- Keeps a toy's shoulder rod from turning, so that moving one arm doesn't drag the other.
- Datum: the rod's axis, which runs across the toy. The rod is 1.5 mm wire with a knurl in the middle, 4 mm long and 1.56 mm over the ridges.
- The clockwork case has a fixed 0.5 mm steel bridge with a slot centred 7.0 mm behind and 6.8 mm below the axis. The slot is 2.3 mm fore and aft and 4.5 mm along the rod, where it is centred on the knurl.
- The piece comes onto the rod from one end. Rod and piece are then lowered together into the case.
- Worst torque: both arms turned the same way, 6 N mm.
- Dry, hidden, 2,000 a year.

The slot lies behind and below the rod, so a flat crank-shaped piece reaches it without any bend. I cut it by laser from 1.5 mm DC01 and zinc it.

The eye is 4.5 mm across. Its bore is drilled to 1.45 mm and, after zincing, reamed to between 1.54 and 1.55 mm, because the fit matters: it slides freely along the 1.5 mm wire and bites only on the 1.56 mm knurl. A drill alone can cut some hundredths over, and at 1.55 mm the knurl has only 0.01 mm to bite with; in a wider bore the piece would turn on the rod.

From the eye a 2 mm arm runs back, and a 2 mm tail drops to 9 mm below the axis, almost 2 mm past the bridge. In the 2.3 mm slot the tail has 0.15 mm on each side, about 1.3 degrees of turn each way. Along the rod there is 1.5 mm each way, so the slot never decides where the rod sits.

The slot pushes with 6/6.8 = 0.9 N. At the top of the tail that bends the steel to about 5 MPa.

The model, in CadQuery:

```python
"""Rod stay. Its tail stands in the motor's top bridge and keeps the rod from turning, so that one arm doesn't drag the other"""

import cadquery as cq

STAY_T = 1.5
STAY_EYE = 4.5
STAY_BORE = 1.55
STAY_W = 2
STAY_Y = 7
STAY_L = 9


def rounded_plate(corners, thickness):
    """A plate with a closed outline from corners (x, y, radius)."""
    plate = cq.Workplane("XY").polyline([c[:2] for c in corners]).close().extrude(thickness)
    for x, y, r in corners:
        if r:
            plate = plate.edges("|Z").edges(cq.selectors.NearestToPointSelector((x, y, thickness / 2))).fillet(r)
    return plate


half = STAY_W / 2
arm = rounded_plate(
    [(0, half, 0), (0, -half, 0), (STAY_Y - half, -half, 1), (STAY_Y - half, -STAY_L, 0.8), (STAY_Y + half, -STAY_L, 0.8), (STAY_Y + half, half, 3)],
    STAY_T,
)
eye = cq.Workplane("XY").circle(STAY_EYE / 2).extrude(STAY_T)
bore = cq.Workplane("XY").circle(STAY_BORE / 2).extrude(STAY_T)

result = arm.union(eye).cut(bore)
```
